Design the foot of a desktop robot arm, fixed to a table by screw clamps or M4 screws, that holds the servo which turns the arm; 200 are needed a year. Measured from the turning axis (x to the rear) and the table, the servo lies level with its middle at z = 46.5 mm, from x = -10.1 to 35.1, 24.7 mm wide and 32 high, plus a strip on top 14 mm wide and 1.1 high, with screw holes at y = ±10.25, at x = 29 on top and 32.75 below, and cable sockets underneath at x = 15.2; a holder that wraps its front slides down over the rear of your part and needs a head 39 mm wide from x = 36.2 to 60, above a ledge at z = 39.2, with M2 screws at x = 49, z = 49. A fork, which ends 12 mm behind the axis and whose front, 46 mm wide, sweeps 51 mm out, turns ±110° from straight ahead with its lower arm from z = 19.5 up and four screws driven from below within 8 mm of the axis, the folded arm comes down to z = 80, and the servo puts in 2.94 N m of turning and 3.2 N m of tipping.

The base can hold the servo by its rear half only, because the fork turns round its front. I make a tower behind the axis with a pocket open to the front. Floor and ceiling take the tipping, and cheeks over the last 7 mm, with crush ribs of 0.05 mm grip, take the turning. Screws reach the servo from above and from below.

The feet spread to 111 × 87 mm and end at z = 17.5, which leaves 2 mm under the fork. Between them stays a gap 20 mm wide, through which a driver reaches the fork's lower screws. Clamps press on the feet, whose tops have grip pockets, and four 5 mm holes with counterbores take M4 screws. A clamp's jaw is thicker than the 2 mm under the fork, which sweeps the feet back to x = 36, so clamps must bear on the rear corners, behind x = 40, or the fork strikes them. Only two of the 22 pockets on each foot lie there.

A tunnel 20 mm wide leads the cable from the rear to the sockets, and a notch lets the next cable out behind the fork's sweep. At 200 a year I print it in PLA, on its back, so that the pocket stands upright and open. The head's rear face then lies 2 mm above the bed and needs support.

CAD program (CadQuery, mm):

```python
"""Base."""

from math import copysign, cos, radians, sin
import cadquery as cq

PAN_SERVO_Z = 46.5
SERVO_TAIL = 35.1
SERVO_W = 24.7
SERVO_DECK = 16
SERVO_STRIP = 17.1
STRIP_W = 14
MOUNT_Y = 10.25
MOUNT_DRIVEN = 29
MOUNT_IDLER = 32.75
MOUNT_PILOT, MOUNT_DEPTH = 1.6, 5  # for M2 tapping screws
FIT, SNUG, LEAD_IN = 0.15, 0.1, 0.5  # play a side to slide and to push, chamfer
POCKET_HALF = SERVO_DECK + SNUG  # a servo's pocket, across its screws
CRUSH_D, CRUSH, CRUSH_SPREAD, CRUSH_RAMP = 3, 0.05, 8, 2  # ribs that grip a servo, so that its case can't rock under torque
M2_CLEAR, M2_BORE, M2_SEAT = 2.2, 4.4, 18  # the seat's depth
FAR = 150  # a cut that goes right through
FOOT_TOP, FOOT_R, FOOT_CORNER, TREAD_H, TREAD_W = 17.5, 3, 4, 2.5, 1.8
BASE_BACK = 62
FOOT = [(18, 10), (-2.5, 10.5), (-25, 23.7), (-25, 31.8), (15.5, 55.5), (25, 55.5), (46, 43), (BASE_BACK, 43)]
TREAD_Y = (14.5, 24.5, 32.4, 40.4, 48.4, 54.7)
TABLE_HOLES, TABLE_HOLE_D, TABLE_BORE = ((-16.2, 27.75), (53.6, 31.75)), 5, (8.4, 4)  # for M4 screws; the counterbore leaves two beads to the nearest grip pocket
POCKET_FIRST, POCKET_ANGLE, POCKET_STEP, POCKET, POCKET_DEPTH = (-8.5, 32.5), 30, (11, 8.9), (4.8, 5.4), 4
POCKET_ROWS = (range(4), range(-1, 4), range(-1, 4), range(-1, 4), range(3))
TOWER_NOSE = [(16.3, 2), (21, 9.6)]
TOWER_KNEE, TOWER_Y, TOWER_TOP, TOWER_R = 39.4, 21.6, 72, 5
LEDGE_Z, HEAD_KNEE, HEAD_Y, HEAD_BACK = 39.2, 36.2, 19.5, 60  # the tower's narrower head, which the holder slides over
TOWER_HOLE_X, TOWER_HOLE_D, TOWER_FUNNEL = 46, 15, 17
TUNNEL_Y, TUNNEL_FLOOR = 10, 9  # the cable's way behind the rear window
TUNNEL_MOUTH_X, POCKET_MOUTH_X = 24, 28  # the slanted walls beside the tunnel and the servo end blunt, about 1.6 thick
CABLE_NOTCH_Z = 20  # the floor of the notch that lets the second cable out behind the sweep of the shoulder's fork
HOLDER_SCREW_X, HOLDER_SCREW_Z, HOLDER_SEAT = 49, 49, 21.5


def block(x, y, z):
    """A box between limits; a single number stands for that much to either side."""
    spans = [v if isinstance(v, tuple) else (-v, v) for v in (x, y, z)]
    return cq.Workplane(origin=tuple(low for low, _ in spans)).box(*(high - low for low, high in spans), centered=False)


def both_sides(half):
    """An outline that is symmetric about its first axis, from the points on one side."""
    return [*half, *((u, -v) for u, v in reversed(half) if v)]


def screw_way(clear, bore, grip):
    """Clearance hole below z = 0 and counterbore above it."""
    way = cq.Workplane().circle(bore / 2).extrude(FAR / 3)
    return way.union(cq.Workplane().circle(clear / 2).extrude(-grip))


def servo_room(mouth):
    """The pocket for a servo, with channels for its strips, a lead-in at x = mouth and the ways for its screws."""
    half = SERVO_W / 2 + FIT
    length = (-SERVO_TAIL, SERVO_TAIL + FIT)
    lead_in = (
        cq.Workplane("YZ", origin=(mouth - LEAD_IN, 0, 0))
        .rect(2 * (half + 2 * LEAD_IN), 2 * (POCKET_HALF + 2 * LEAD_IN))
        .workplane(offset=2 * LEAD_IN)
        .rect(2 * half, 2 * POCKET_HALF)
        .loft()
    )
    room = (
        block(length, half, POCKET_HALF)
        .union(block(length, STRIP_W / 2 + 2 * FIT, SERVO_STRIP + 2 * FIT))
        .union(lead_in)
    )
    driven = screw_way(M2_CLEAR, M2_BORE, M2_SEAT - SERVO_DECK)
    idler = driven.rotate((0, 0, 0), (1, 0, 0), 180)
    for y in (-MOUNT_Y, MOUNT_Y):
        room = room.union(driven.translate((MOUNT_DRIVEN, y, M2_SEAT)))
        room = room.union(idler.translate((MOUNT_IDLER, y, -M2_SEAT)))
    return room


def grip_pockets():
    """The grip pockets on one foot, in a slanted lattice."""
    c, s = cos(radians(POCKET_ANGLE)), sin(radians(POCKET_ANGLE))

    def lattice(u, v):
        return c * (u + v), s * (u - v)

    pocket = (
        cq.Workplane(origin=(0, 0, FOOT_TOP - POCKET_DEPTH))
        .polyline([lattice(i * POCKET[0] / 2, j * POCKET[1] / 2) for i, j in ((-1, -1), (-1, 1), (1, 1), (1, -1))])
        .close()
        .extrude(POCKET_DEPTH)
        .edges("|Z")
        .fillet(LEAD_IN)
        .val()
    )
    places = []
    for j, row in enumerate(POCKET_ROWS):
        for i in row:
            x, y = lattice(i * POCKET_STEP[0], j * POCKET_STEP[1])
            places.append((POCKET_FIRST[0] + x, POCKET_FIRST[1] + y))
    return cq.Workplane().pushPoints(places).eachpoint(lambda loc: pocket.moved(loc))


# feet
base = (
    cq.Workplane()
    .polyline(both_sides(FOOT))
    .close()
    .extrude(FOOT_TOP)
    .edges("|Z")
    .filter(lambda e: e.Center().x < BASE_BACK - 1 and abs(e.Center().y) > TUNNEL_Y + 0.1)
    .fillet(FOOT_CORNER)
)
base = base.faces(">Z").edges("not >X").fillet(FOOT_R)

# treads
treads = (
    cq.Workplane()
    .pushPoints([(0, side * y) for y in TREAD_Y for side in (-1, 1)])
    .rect(FAR, TREAD_W)
    .extrude(TREAD_H)
)
treads = treads.union(
    cq.Workplane()
    .pushPoints([(BASE_BACK, side * (TREAD_Y[0] + FAR / 2)) for side in (-1, 1)])
    .rect(2 * TREAD_W, FAR)
    .extrude(TREAD_H)
)
base = base.cut(block(FAR, FAR, (0, TREAD_H)).cut(treads))

# grip pockets under the table clamps
pockets = grip_pockets()
base = base.cut(pockets).cut(pockets.mirror("XZ"))
base = (
    base.copyWorkplane(cq.Workplane(origin=(0, 0, FOOT_TOP)))
    .pushPoints([(x, side * y) for x, y in TABLE_HOLES for side in (-1, 1)])
    .cboreHole(TABLE_HOLE_D, *TABLE_BORE)
)

# tower
base = base.union(
    cq.Workplane(origin=(0, 0, TREAD_H))
    .polyline(both_sides([*TOWER_NOSE, (TOWER_KNEE, TOWER_Y), (BASE_BACK, TOWER_Y)]))
    .close()
    .extrude(LEDGE_Z - TREAD_H)
)
base = base.edges(">Z").filter(lambda e: e.Center().x > TOWER_KNEE).chamfer(0.8)
head = (
    cq.Workplane(origin=(0, 0, LEDGE_Z))
    .polyline(both_sides([*TOWER_NOSE, (HEAD_KNEE, HEAD_Y), (HEAD_BACK, HEAD_Y)]))
    .close()
    .extrude(TOWER_TOP - LEDGE_Z)
    .edges("|Z and (not >X)")
    .fillet(TOWER_R)
)
# the head's rounded shoulder
crown = block((0, FAR), HEAD_Y, TOWER_TOP).edges("|X and >Y and >Z").fillet(TOWER_R)
base = base.union(head.intersect(crown))

base = base.cut(servo_room(TOWER_NOSE[0][0]).translate((0, 0, PAN_SERVO_Z)))
tunnel_top = PAN_SERVO_Z - M2_SEAT  # cable tunnel from the rear window to the first servo's sockets
base = (
    base.cut(block((0, BASE_BACK), TUNNEL_Y, (TUNNEL_FLOOR, tunnel_top)))
    .cut(block((0, SERVO_TAIL + FIT), STRIP_W / 2 + 2 * FIT, (tunnel_top, PAN_SERVO_Z)))
    .cut(block((0, TUNNEL_MOUTH_X), TOWER_Y, (FOOT_TOP, PAN_SERVO_Z)))
    .cut(block((0, POCKET_MOUTH_X), (-TOWER_Y, 0), (CABLE_NOTCH_Z, PAN_SERVO_Z)))
)

# two crush ribs along x for each side of the servo; both their ends are ramps
start, end, r = POCKET_MOUTH_X, SERVO_TAIL, CRUSH_D / 2
rib = (
    cq.Workplane()
    .polyline([(start, 0), (start, r - 2 * FIT), (start + CRUSH_RAMP, r), (end - CRUSH_RAMP, r), (end, r - 2 * FIT), (end, 0)])
    .close()
    .revolve(360, (0, 0, 0), (1, 0, 0))
)
reach = block((start, end), SERVO_W / 2 + 1, FAR)
for y in (-SERVO_W / 2, SERVO_W / 2):
    for side in (-1, 1):
        place = (0, y + copysign(r - CRUSH, y), PAN_SERVO_Z + side * CRUSH_SPREAD)
        base = base.union(rib.translate(place).intersect(reach))

# the pocket's mouth, with a lead-in on both cheeks
half = SERVO_W / 2 + FIT
base = base.cut(
    cq.Workplane(origin=(0, 0, PAN_SERVO_Z))
    .polyline(both_sides([(0, TOWER_Y), (POCKET_MOUTH_X, TOWER_Y), (POCKET_MOUTH_X, half + LEAD_IN), (POCKET_MOUTH_X + LEAD_IN, half)]))
    .close()
    .extrude(POCKET_HALF, both=True)
)

base = base.copyWorkplane(cq.Workplane(origin=(TOWER_HOLE_X, 0, TOWER_TOP))).cskHole(
    TOWER_HOLE_D, TOWER_FUNNEL, 60, depth=TOWER_TOP - tunnel_top
)
for plane, side in (("XZ", -1), ("ZX", 1)):
    seat = cq.Workplane(plane, origin=(HOLDER_SCREW_X, side * HOLDER_SEAT, HOLDER_SCREW_Z))
    base = base.copyWorkplane(seat).hole(MOUNT_PILOT, HOLDER_SEAT - HEAD_Y + MOUNT_DEPTH)

result = base
```
